The top of an outdoor porcelain bushing needs a live metal cap that closes its seal and carries an arcing horn. Heights are from the porcelain's top face.

The porcelain neck is 42 mm across, with a 45° cone of 34 mm mouth. A rubber ring lies in it around the stem: cord 13.5 mm, mean diameter 24.5 mm, centre at 3 mm, its inside moulded straight to a 15.4 mm bore. The cap must squeeze it by about a fifth, no more, and the ring pushes back with about 4 kN.

The stem's shank is 15.9 mm across and ends in a shoulder at 29 mm; M12 thread follows. A nut on the cap's top, no higher than 35 mm, is tightened to 13 Nm.

The horn is an 8 mm rod with M8 thread, pointing straight out at 21 mm. Its end lies 15.5 mm from the axis, and its locknut seats 10 mm further out. Rain must not creep in to the rubber. We build 20,000 a year.

Brass conducts, stands the weather and forges well, so the bell and its boss are hot forged in one piece with 3° draft. The boss runs down to the rim so that the die can part there.

Inside, a 45° cone mirrors the porcelain's. With its mouth at 6 mm, each cone ends 5.5 mm from the cord's centre, against a free radius of 6.75 mm: the fifth that is asked. A 16 mm bore slides on the shank and ends in a step at 29 mm. That step lands on the stem's shoulder, so extra torque cannot crush the ring.

A lip of 37 mm bore holds the ring's upper flank. Outside it a drip groove, 2 mm deep, parts it from the 51 mm skirt, so water drops off before it reaches the rubber.

The boss face is 25.5 mm from the axis, where the locknut seats. The M8 thread is 12.5 mm deep for the horn's 10 mm.

CAD program (FreeCAD, mm):

```python
"""Cap. Here z = 0 is its rim, 3 mm above the porcelain's top face; the boss points to +x."""

import FreeCAD as App
import Part
from FreeCAD import Vector
from math import radians, sin, tan

HORN_D = 8
TAP_DRILL = {8: 6.8, 12: 10.2}
DRILL_POINT = 0.3  # of the diameter, at 118 degrees
SEAT_D, SEAT_SLOPE = 34, 45  # cones that wedge the ring gasket onto the stem
CAP_D = 51
CAP_H = 30
CAP_NECK = 29
CAP_DOME = 19
BOSS_W, BOSS_Z, BOSS_X = 14, 18, 25.5
BOSS_TAP, BOSS_DRILL = 12.5, 14.5
SKIRT_BORE, LIP_D, DRIP_DEPTH = 47, 40, 2  # a drip groove parts the skirt from the lip that holds the ring gasket
CAP_BORE, GUIDE_DEPTH, RECESS_D, RECESS_DEPTH = 12.5, 26, 37, 3
FORGE_DRAFT, FORGE_STOCK = 3, 1.2
SHANK_D = 16


def rise(run, angle):
    return run * tan(radians(angle))


def outline(corners):
    """A face in the YZ plane from its corners: (y, z), or (y, z, radius) where the corner is rounded."""
    points = [Vector(0, corner[0], corner[1]) for corner in corners]
    bends = []
    for i, corner in enumerate(corners):
        point = points[i]
        if len(corner) == 3:
            radius = corner[2]
            back = (points[i - 1] - point).normalize()
            ahead = (points[(i + 1) % len(points)] - point).normalize()
            half = back.getAngle(ahead) / 2
            middle = point + (back + ahead).normalize() * (radius / sin(half) - radius)
            bends.append((point + back * (radius / tan(half)), middle, point + ahead * (radius / tan(half))))
        else:
            bends.append((point, None, point))
    edges = []
    for i, (start, middle, end) in enumerate(bends):
        edges.append(Part.LineSegment(bends[i - 1][2], start).toShape())
        if middle is not None:
            edges.append(Part.Arc(start, middle, end).toShape())
    return Part.Face(Part.Wire(edges))


def turned(corners):
    """A solid of revolution about z, from the corners (r, z) of its half section."""
    return outline(corners).revolve(Vector(0, 0, 0), Vector(0, 0, 1), 360)


def drilled(d, depth):
    """A blind hole from z = 0 upward, with the drill's point."""
    return turned([(0, 0), (d / 2, 0), (d / 2, depth), (0, depth + DRILL_POINT * d)])


def seat_depth(d):
    """How deep a gasket seat is at the diameter d."""
    return rise((SEAT_D - d) / 2, SEAT_SLOPE)


def make_drip_groove():
    return turned([(LIP_D / 2, 0), (SKIRT_BORE / 2, 0), (SKIRT_BORE / 2 - 0.6, DRIP_DEPTH, 1), (LIP_D / 2 + 0.6, DRIP_DEPTH, 1)])


def make_cap_forging():
    """The bell with its boss, and stock on the top; the boss is drawn too long, and is cut to its face below."""
    neck, height = CAP_NECK / 2, CAP_H + FORGE_STOCK
    bell = turned([(0, 0), (CAP_D / 2, 0), (CAP_D / 2 - 2, CAP_DOME - 8.5, 15), (neck, CAP_DOME, 2.5),
                   (neck - rise(height - CAP_DOME, FORGE_DRAFT), height, 4.5), (0, height)])
    foot, boss_top = BOSS_W / 2 + 1, BOSS_Z + BOSS_W / 2
    crown = foot - rise(boss_top, FORGE_DRAFT)
    boss = outline([(-foot, 0), (foot, 0), (crown, boss_top, BOSS_W / 2 - 0.5), (-crown, boss_top, BOSS_W / 2 - 0.5)])
    bell = bell.fuse(boss.extrude(Vector(CAP_D, 0, 0))).removeSplitter()
    # the seam where the boss meets the bell
    seam = [e for e in bell.Edges if e.BoundBox.XMin > neck / 2 and e.BoundBox.XMax < CAP_D / 2 + 1]
    bell = bell.makeFillet(2, seam)
    return bell.cut(make_drip_groove())


# the forging, faced on the top and on the boss
cap = make_cap_forging().common(
    Part.makeBox(CAP_D / 2 + 1 + BOSS_X, 2 * CAP_D, CAP_H + 1, Vector(-CAP_D / 2 - 1, -CAP_D, -1)))
cap = cap.cut(turned([(0, 0), (RECESS_D / 2 + 0.5, 0), (RECESS_D / 2, 0.5), (RECESS_D / 2, RECESS_DEPTH, 0.4), (SEAT_D / 2, RECESS_DEPTH),
                      (SHANK_D / 2, RECESS_DEPTH + seat_depth(SHANK_D)), (SHANK_D / 2, GUIDE_DEPTH, 0.4), (0, GUIDE_DEPTH)]))
cap = cap.cut(Part.makeCylinder(CAP_BORE / 2, CAP_H + 2, Vector(0, 0, -1)))

drill = drilled(TAP_DRILL[HORN_D], BOSS_DRILL)
drill.Placement = App.Placement(Vector(BOSS_X, 0, BOSS_Z), App.Rotation(Vector(0, 1, 0), -90))
cap = cap.cut(drill)
cap = cap.cut(Part.makeCylinder(HORN_D / 2, BOSS_TAP, Vector(BOSS_X, 0, BOSS_Z), Vector(-1, 0, 0)))

result = cap.removeSplitter()
Part.show(result)
```
